Hold down a 2.1 kg battery in a small vehicle's hull and carry two circuit boards above it. Datum: the battery's centre, x aft, z up from the shelf it stands on.

The battery is 136 long (x), 116 wide and 72 high. A foam pad below and another above it are each pressed to 4 mm. M4 studs rise from the shelf at x ±45, y ±72. The boards stand on 8 mm press-in M3 standoffs, which need 4.2 mm holes: one board centred on x −33 with holes 55 × 87 apart, one on x 34 with 51 × 87.

Room: hull walls at y ±83; motors from x 73; the battery's plug and leads from x −74 forward. Landings reach 10 g. The hull is dry inside. 100 a year; the battery must come out upward.

The tray has to clamp the battery, stop it sliding and still lift straight off. I fold it from 1.9 mm 5052-H32, cut on the laser.

It is a hat across the battery. With 72 mm of battery and two pads at 4, its underside stands 80 mm above the shelf. The side walls are 117 mm apart inside, half a millimetre off the battery each side. Their feet turn outward to y ±79 and take the four studs in 4.5 mm holes.

Two end tabs, 70 mm wide, fold down 24 mm and stop the battery lengthwise. Their outer faces are at x ±70.4, inside the room at both ends.

At 10 g the battery pushes up with 206 N. Even if all of it pressed on the middle of the top, the stress would be 75 MPa, against a yield near 190. Eight 4.2 mm holes take the standoffs.

CAD program (CadQuery, mm):

```python
"""Battery tray. A hat over the battery that carries the boards; the origin is the middle of its underside."""

import cadquery as cq

THIN = 1.9
SHEET = 3.04
THIN_R = 2
CLEAR = {2: 2.4, 3: 3.4, 4: 4.5, 5: 5.5, 6: 6.6, 8: 9}
STANDOFF_D = 4.2
SIDES = (-1, 1)  # left, right
HULL_Z = (-45, 113)
FLOOR_Z = HULL_Z[0] + SHEET
FOAM_SQUEEZED = 4
BATTERY = (136, 116, 72)
CRUSH_GAP = 10
SHELF_Z = FLOOR_Z + CRUSH_GAP + SHEET
BATTERY_Z = SHELF_Z + FOAM_SQUEEZED
TRAY_Z, TRAY_PLAY, TRAY_FOOT, TRAY_TAB = BATTERY_Z + BATTERY[2] + FOAM_SQUEEZED, 0.5, 79, (70, 24)
TRAY_STUDS = [(x, y) for x in (-45, 45) for y in (-72, 72)]
BOARD_X = -33
BOARD_HOLES = (55, 87)
DRIVER_X = 34
DRIVER_HOLES = (51, 87)


def corners(a, b):
    return [(x * a / 2, y * b / 2) for x in SIDES for y in SIDES]


STANDOFFS = [(middle + x, y) for middle, holes in ((BOARD_X, BOARD_HOLES), (DRIVER_X, DRIVER_HOLES)) for x, y in corners(*holes)]
TRAY_HALF = [size / 2 + TRAY_PLAY for size in BATTERY[:2]]

x, y = TRAY_HALF
foot = SHELF_Z - TRAY_Z  # underside of the feet

# top, long walls and feet
hat = (
    cq.Workplane("YZ")
    .workplane(offset=-(x - THIN_R))
    .polyline([
        (-TRAY_FOOT, foot), (-y, foot), (-y, 0), (y, 0), (y, foot), (TRAY_FOOT, foot),
        (TRAY_FOOT, foot + THIN), (y + THIN, foot + THIN), (y + THIN, THIN),
        (-y - THIN, THIN), (-y - THIN, foot + THIN), (-TRAY_FOOT, foot + THIN),
    ])
    .close()
    .extrude(2 * (x - THIN_R))
)
# inside of the bends, then outside
hat = (
    hat.edges("|X").edges(">>Z[-2] or >>Z[1]")
    .filter(lambda e: abs(e.Center().y) < TRAY_FOOT - 1)
    .fillet(THIN_R)
)
hat = (
    hat.edges("|X").edges(">Z or <Z")
    .filter(lambda e: abs(e.Center().y) < TRAY_FOOT - 1)
    .fillet(THIN_R + THIN)
)

# tabs down the ends of the battery
tabs = (
    cq.Workplane("XZ")
    .workplane(offset=-TRAY_TAB[0] / 2)
    .polyline([
        (-x, -TRAY_TAB[1]), (-x, 0), (x, 0), (x, -TRAY_TAB[1]),
        (x + THIN, -TRAY_TAB[1]), (x + THIN, THIN), (-x - THIN, THIN), (-x - THIN, -TRAY_TAB[1]),
    ])
    .close()
    .extrude(TRAY_TAB[0])
)
tabs = tabs.edges("|Y").edges(">>Z[-2]").fillet(THIN_R)
tabs = tabs.edges("|Y").edges(">Z").fillet(THIN_R + THIN)

standoff_holes = cq.Workplane("XY").pushPoints(STANDOFFS).circle(STANDOFF_D / 2).extrude(THIN)
stud_holes = cq.Workplane("XY", origin=(0, 0, foot)).pushPoints(TRAY_STUDS).circle(CLEAR[4] / 2).extrude(THIN)

result = hat.union(tabs).cut(standoff_holes).cut(stud_holes)
```
